Two tapered roller bearings carry the pinion shaft of a small gear drive. Their outer rings rest on the two faces of a ledge in the housing. This part stands between the inner rings, and its length decides how tightly the bearings run.

- Shaft: 17 mm across.
- Bearings: 30203, 13.25 mm wide overall, with inner rings 12 mm wide. The ledge is 32.5 mm wide.
- Distance between the inner rings: 32.5 + 2 × (13.25 − 12) = 35 mm nominal. It varies by some hundredths from one drive to the next, and the fitter must be able to match it.
- Housing bore round the part: 34 mm. Grease has to pass.
- A nut clamps rings and part together, and they must stay clamped against up to 4.8 kN of gear thrust.
- Shaft speed: up to 3,000 rpm.
- Yearly need: 300.

The length can't be fixed on paper, because bearings and ledge differ by more than the preload allows. So this is a plain ring of C45, turned from bar and faced on assembly until the bearings run with the right preload. If it were only as long as the ledge is wide, 32.5 mm, it would be 2.5 mm too short: the nut would jam the rollers before both inner rings touched the ring. It is therefore turned 36 mm long, which leaves about 1 mm to face off; where facing takes the bevel away, it is cut again. A shoulder on it would only make that facing harder.

The bore is 17.2 mm. With 0.1 mm of play all round it slides over the shaft and aligns itself to the two rings. The outside is 23 mm, which leaves 5.5 mm to the housing for grease.

Both ends of the bore have a 0.5 mm bevel as a lead-in for the shaft. The end faces then measure π/4 × (23² − 18.2²) = 155 mm². The nut must clamp with more than the 4.8 kN of thrust, say with 10 kN, and that presses them with 10,000 / 155 = 65 MPa, far below what C45 bears.

CAD program (CadQuery, mm):

```python
"""Inner spacer."""

import cadquery as cq

LEAD = 0.5  # lead-in chamfer of seats and spigots
CONE_BORE = 17
CONE_RING_W = 12  # the inner ring alone
FACING = 1  # stock on the spacer's length
CONE_FACES = (-6, 53)


def bush_profile(inside, outside, start, end):
    """A ring whose bore has a lead-in at both ends."""
    r = inside / 2
    return [(r + LEAD, start), (outside / 2, start), (outside / 2, end), (r + LEAD, end), (r, end - LEAD), (r, start + LEAD)]


SPACER_ENDS = (CONE_FACES[0] + CONE_RING_W - FACING, CONE_FACES[1] - CONE_RING_W)
INNER_SPACER_PROFILE = bush_profile(CONE_BORE + 0.2, 23, *SPACER_ENDS)  # faced on assembly to the bearings' preload


def make_inner_spacer():
    return cq.Workplane("XZ").polyline(INNER_SPACER_PROFILE).close().revolve(360, (0, 0), (0, 1))


result = make_inner_spacer()
```
